- Job: hold the backup battery of a robot's encoders on the inside of a flat steel plate, and let it be changed with a screwdriver or key.
- The plate is upright. The pack is 51 × 29 × 15 mm, with the edges of its ends rounded to 2 mm, and weighs 40 g. Its 51 mm side lies level and its 15 mm side points out from the plate.
- Between it and the plate is a foam pad, 40 × 14 mm and 3 mm thick, to be squeezed to 2 mm so that the pack can't rattle.
- The plate has two M3 threads 75 mm apart, in line with the pack's 51 mm side and centred on it.
- A circuit board begins 45 mm from the pack's centre, at one end.
- The plate stands still; only transport shakes it.
- Dry, inside a housing. 300 a year.

A 40 g pack needs hardly any strength, so this is a plain strap in the shape of a hat. The room inside is 52 × 17 mm: 0.5 mm of play at each end of the pack, and 15 + 2 mm in height, which squeezes the foam by the millimetre asked for. The foam does the holding, so the strap needs no spring of its own. The strap is open above and below, so friction alone carries the pack's 0.4 N. Even a soft foam presses back with some 15 kPa at this squeeze, or 8 N over the pad; with a friction of 0.3 on both faces of the pack that grips with 5 N, over ten times the weight.

It is 14 mm wide, in 1.9 mm galvanised sheet, which needs no paint. The blank is laser-cut and formed with four bends of 2 mm inside radius. The feet end 42.5 mm from the middle, 2.5 mm short of the board. Their 3.4 mm holes leave the M3 heads nearly 5 mm clear of the bends, so the heads sit on flat metal.

The part in CadQuery (millimetres):

```python
"""Battery clamp."""

import cadquery as cq

THIN_SHEET = 1.9
CLEARANCE = {3: 3.4, 4: 4.5, 5: 5.5, 6: 6.6, 8: 9, 10: 11, 12: 13.5, 16: 18}

BATTERY_SIZE = (51, 29, 15)
PAD_SQUEEZED = 2
CLAMP_ROOM = BATTERY_SIZE[0] + 1, BATTERY_SIZE[2] + PAD_SQUEEZED
CLAMP_WIDTH, CLAMP_SPAN, CLAMP_HOLES, CLAMP_SHEET, CLAMP_BEND = 14, 85, 75, THIN_SHEET, 2

t, r, half, top, end = CLAMP_SHEET, CLAMP_BEND, CLAMP_ROOM[0] / 2, CLAMP_ROOM[1], CLAMP_SPAN / 2

clamp = (
    cq.Workplane("XZ")
    .moveTo(0, top)
    .lineTo(half - r, top)
    .tangentArcPoint((half, top - r), relative=False)
    .lineTo(half, r + t)
    .tangentArcPoint((half + r + t, 0), relative=False)
    .lineTo(end, 0)
    .lineTo(end, t)
    .lineTo(half + t + r, t)
    .tangentArcPoint((half + t, t + r), relative=False)
    .lineTo(half + t, top - r)
    .tangentArcPoint((half - r, top + t), relative=False)
    .lineTo(0, top + t)
    .close()
    .extrude(CLAMP_WIDTH / 2, both=True)
    .mirror("YZ", union=True)
)

holes = cq.Workplane("XY").rarray(CLAMP_HOLES, 1, 2, 1).circle(CLEARANCE[3] / 2).extrude(t)

result = clamp.cut(holes)
```
